- Holds a pool robot's lid shut, and opens with one finger pull at the front.
- All positions from its pivot axis and the lid's middle.
- Lid: two lugs at ±44 mm, 3.7 mm thick, with 3.2 mm holes for 3 mm grooved pins 8 mm long. Noses on the lugs stop the latch when it is shut.
- Body: two catch ledges at ±29 mm, 18 mm wide, undersides 17.5 mm below the axis, front edges 1 mm behind it.
- Spring: 4.8 mm across, 0.5 mm wire, 5.2 mm behind the axis, standing from 8 mm below it to 5 mm above; 5 N as fitted.
- Swing: 15°. The lid must click shut when pressed down.
- Opening in the body: 159 mm wide. The lid's edge is 9 mm behind the axis at its foot, 3 mm below it, and leans back 2°; its top is 7.5 mm above.
- 20,000 a year, for wet and sunny use.

The finger can pull anywhere if the latch is one flap across the opening, so I make it 152 mm wide with a lip turned down in front. Two hooks 14 mm wide hang from it and reach 2 mm under the ledges. At 15 degrees they swing 17.5 x sin 15° = 4.5 mm, which clears them. Slanted tips push them aside as the lid comes down.

The flap's top rear edge is rounded to 1.2 mm, so at 15 degrees it reaches 6.6 x cos 15° + 6.3 x sin 15° + 1.2 = 9.21 mm behind the axis. The lid's leaning edge is 9.26 mm behind it there, and ends the swing.

Pulling on the lid loads the hooks about 2 mm behind the pivot, which tends to open them. Friction 18 mm below the pivot resists, and a coefficient above 2/18 = 0.11 is enough; the spring adds 5 x 5.2 = 26 N mm.

Acetal suits hooks that flex and slide at every closing. Plain acetal chalks and cracks in the sun, so it must be a UV-stabilised black grade. One knuckle outboard of each lug grips its pin in a 2.95 mm seat, and a small peg centres the spring. In the mould a rear slide forms the hooks' barbs, and two end slides the pin seats.

CAD program (FreeCAD, mm):

```python
"""Latch. x runs across from the lid's middle, y forward, z up; the pivot axis lies at y = 164, z = -7."""

from math import radians, tan
import FreeCAD as App
import Part
from FreeCAD import Vector

DOWN = Vector(0, 0, -1)
SIDES = (-1, 1)
SKIN = 2.5  # thickness of the flap
PIN_SEAT = 2.95
BAND_H = 24.5
LID_TOP = 0.5
KNUCKLE_W = 4
LATCH_Y, LATCH_Z, LATCH_HALF, LATCH_REAR, LATCH_FRONT, LATCH_LIP = 164, -7, 76, 156.2, 172, 13
LID_LUG_X, HOOK_X, HOOK_W, HOOK_BITE, STRIKER_Y = 44, 29, 14, 2, 163
SPRING_Y = 158.8
SPRING_D = 4.8
SPRING_WIRE = 0.5


def slope(height, angle):
    return height * tan(radians(angle))


def at(y, z):
    """A point of a profile, on the latch's left end."""
    return Vector(-LATCH_HALF, y, z)


def across(wire):
    """The profile extruded over the full width of the latch."""
    return Part.Face(wire).extrude(Vector(2 * LATCH_HALF, 0, 0))


def polygon(*points):
    corners = [at(y, z) for y, z in points]
    return Part.makePolygon(corners + corners[:1])


def drafted(x, z, width):
    """A slab that gives a lug at x its draft, from z on."""
    sections = []
    for drop in (0, 32):
        less = slope(drop, 1)
        w, l = width / 2 - less, 200 - less
        corners = [Vector(x + i * w, j * l, z - drop) for i, j in ((-1, -1), (1, -1), (1, 1), (-1, 1))]
        sections.append(Part.makePolygon(corners + corners[:1]))
    return Part.makeLoft(sections, True, True)


under, catch, arm = LID_TOP - SKIN, -BAND_H - 0.5, STRIKER_Y + 0.6

# they catch under the body's ledges, below the pivot, and have a lead-in
hooks = across(polygon(
    (arm + 0.3, under + 1),
    (arm, catch),
    (STRIKER_Y - HOOK_BITE, catch),
    (STRIKER_Y - HOOK_BITE, catch - 1),
    (arm + 0.5, catch - 6),
    (arm + 2.6, catch - 6),
    (arm + 3.2, under + 1),
))

rear, front = at(LATCH_Y - 3.6, LATCH_Z), at(LATCH_Y + 3.6, LATCH_Z)
rear_top, front_top = at(LATCH_Y - 3.8, under + 1), at(LATCH_Y + 3.8, under + 1)
knuckles = across(Part.Wire([
    Part.Arc(rear, at(LATCH_Y, LATCH_Z - 3.6), front).toShape(),
    Part.LineSegment(front, front_top).toShape(),
    Part.LineSegment(front_top, rear_top).toShape(),
    Part.LineSegment(rear_top, rear).toShape(),
]))
knuckles = knuckles.cut(Part.makeCylinder(PIN_SEAT / 2, 2 * LATCH_HALF + 2, Vector(-LATCH_HALF - 1, LATCH_Y, LATCH_Z), Vector(1, 0, 0)))

latch = across(polygon(
    (LATCH_REAR, under),
    (LATCH_FRONT - 5, under),
    (LATCH_FRONT - 2.5, -LATCH_LIP),
    (LATCH_FRONT, -LATCH_LIP),
    (LATCH_FRONT - 3, LID_TOP),
    (LATCH_REAR, LID_TOP),
))
top_edges = [e for e in latch.Edges if e.Length > LATCH_HALF and abs(e.CenterOfMass.z - LID_TOP) < 0.01]
latch = latch.makeFillet(1.2, top_edges)

lugs = []
for s in SIDES:
    lugs.append(hooks.common(drafted(s * HOOK_X, under + 1, HOOK_W)))
    lugs.append(knuckles.common(drafted(s * (LID_LUG_X + KNUCKLE_W), under + 1, KNUCKLE_W + 0.1)))

peg_r = (SPRING_D - 2 * SPRING_WIRE - 0.6) / 2
peg = Part.makeCone(peg_r, peg_r - slope(2.5, 10), 2.5, Vector(0, SPRING_Y, under), DOWN)

result = latch.fuse(lugs + [peg]).removeSplitter()
Part.show(result)
```
